- Fixed axle for one wheel of a pool robot, standing out from the chassis. Distances from the bottom of its socket.
- Socket: blind, in ABS, hexagonal, 16.9 mm across flats at the bottom and 17.2 mm at the mouth, 18 mm deep.
- A side cover closes over it with its inner face at 18.5 mm and a 16.4 mm hole that runs to 23.5 mm. It must keep the axle in.
- Wheel: two bushes of 12.2 mm bore; their outer faces lie 24.0 and 59.0 mm out. They should rub on metal and keep some end play.
- An M5 screw with a 15 mm washer retains the wheel.
- Load: 200 N across the axle at 45.5 mm.
- Chlorinated and salt water.
- 120,000 a year.

With a hexagon socket the simplest blank is 17 mm hexagon bar: the flats that stop it turning come with the stock, and only the rest is turned. Salt water calls for 316 steel.

The hexagon is 18.4 mm long. It reaches the socket's floor, is tight over the inner 5 mm and has 0.1 mm of play a side at the mouth. Its shoulder can't pass the cover's 16.4 mm hole, so no screw is needed there. Its inner corners are chamfered to start the press into the plastic.

A 16 mm collar runs on to 23.7 mm, just proud of the cover, so the inner bush rubs on steel. The 12 mm journal ends at 59.3 mm. Between collar and washer this leaves 0.6 mm of end play.

At the journal's root the load has a lever of 45.5 - 23.7 = 21.8 mm: 200 x 21.8 / 170 = 26 MPa, low for this steel. The M5 hole is drilled from the outer end and stops well short of that section.

The model, in build123d:

```python
"""Stub axle. From hexagon bar: the chassis keeps it from turning, and the side cover from coming out"""

import math
from build123d import *

def polar(r, a, about=(0, 0)):
    return about[0] + r * math.cos(math.radians(a)), about[1] + r * math.sin(math.radians(a))


DRAFT = 1
WHEEL_X = 162
HUB = (2, 34)
BUSH_FLANGE = 1.5
AXLE_D, AXLE_COLLAR_D, AXLE_HEX, AXLE_SEAT, AXLE_SHOULDER = 12, 16, 17, 138.5, 156.9  # the hexagon sits in the chassis, behind the side cover
AXLE_LEAD_IN = 1.8
AXLE_THREAD = (5, 13, 4.2)
AXLE_END = WHEEL_X + HUB[1] + BUSH_FLANGE + 0.3
ADD = Mode.ADD
KEEP = Mode.INTERSECT


def cos(a):
    return math.cos(math.radians(a))


def tan(a):
    return math.tan(math.radians(a))


def plan(z=0):
    return Plane.XY.offset(z)


def corners_of(points):
    """Each corner with its radius and the directions in and out."""
    at = [Vector(*p[:2]) for p in points]
    return [(b, p[2] if len(p) > 2 else 0, (b - a).normalized(), (c - b).normalized()) for p, a, b, c in zip(points, at[-1:] + at, at, at[1:] + at[:1])]


def inset(points, by):
    """The outline moved inward, by one amount or by one for each corner."""
    hand = math.copysign(1, sum(a[0] * b[1] - a[1] * b[0] for a, b in zip(points, points[1:] + points[:1])))
    moved = []
    for (at, r, into, out), step in zip(corners_of(points), by if isinstance(by, list) else [by] * len(points)):
        at += Vector(-into.Y - out.Y, into.X + out.X) * (hand * step / (1 + into.dot(out)))
        moved.append((at.X, at.Y, r and max(r - step * hand * math.copysign(1, into.cross(out).Z), 0.3)))
    return moved


def sketch(points):
    """A face through corners (u, v) or (u, v, radius); radii shrink where a side is too short for them."""
    corners, stops, edges = corners_of(points), [], []
    wanted = [r * tan(into.get_angle(out) / 2) for _, r, into, out in corners]
    share = [min(1, 0.96 * (corners[k][0] - corners[k - 1][0]).length / max(wanted[k] + wanted[k - 1], 1e-9)) for k in range(len(corners))]
    for (at, _, into, out), reach, before, after in zip(corners, wanted, share, share[1:] + share[:1]):
        reach *= min(before, after)
        stops.append((at - into * reach, at + (out - into).normalized() * (reach * tan(into.get_angle(out) / 4)), at + out * reach) if reach > 1e-3 else (at,))
    for stop, following in zip(stops, stops[1:] + stops[:1]):
        if len(stop) > 1:
            edges.append(Edge.make_three_point_arc(*stop))
        edges.append(Edge.make_line(stop[-1], following[0]))
    return Face(Wire(edges))


def pad(points, plane, height, draft=DRAFT, mode=ADD):
    """An outline drawn up from a plane (down, if height is negative); draft narrows it on the way."""
    if not draft:
        return extrude(plane * sketch(points), height, dir=plane.z_dir, mode=mode)
    return loft([plane * sketch(points), plane.offset(height) * sketch(inset(points, abs(height) * tan(draft)))], ruled=True, mode=mode)


def turn(profile, plane=Plane.XY, mode=ADD):
    """A profile (r, z) revolved about the plane's normal."""
    section = profile if isinstance(profile, Face) else sketch(profile)
    return revolve(plane * (Plane.XZ * section), Axis(plane.origin, plane.z_dir), mode=mode)


def hexagon(flats, about=(0, 0)):
    return [polar(flats / 2 / cos(30), 60 * k, about) for k in range(6)]


def tapped_hole(d, depth, drill):
    """The (r, z) line of a blind tapped hole at z = 0 that runs to -z: thread, drilled end and point."""
    return [(d / 2 + 0.3, 0), (d / 2, -0.3), (d / 2, -depth), (drill / 2, -depth), (drill / 2, -depth - 3), (0, -depth - 3 - drill / 2 / tan(59))]


def stub_axle_line():
    """Its turned outside (r, z) from the inner end, which lies at z = 0 on the floor of its socket."""
    shoulder, collar, end = (x - AXLE_SEAT for x in (AXLE_SHOULDER, WHEEL_X + HUB[0] - BUSH_FLANGE - 0.3, AXLE_END))
    a, b, c = AXLE_HEX / 2 / cos(30) + 0.1, AXLE_COLLAR_D / 2, AXLE_D / 2
    return [(a - AXLE_LEAD_IN, 0), (a, AXLE_LEAD_IN), (a, shoulder), (b, shoulder), (b, collar - 0.5), (b - 0.5, collar), (c, collar), (c, end - 0.5), (c - 0.5, end)]


line = stub_axle_line()
with BuildPart() as axle:
    turn([(0, 0), *line, *((r, line[-1][1] + z) for r, z in tapped_hole(*AXLE_THREAD))])
    pad(hexagon(AXLE_HEX), plan(), line[-1][1], 0, KEEP)

result = axle.part
```
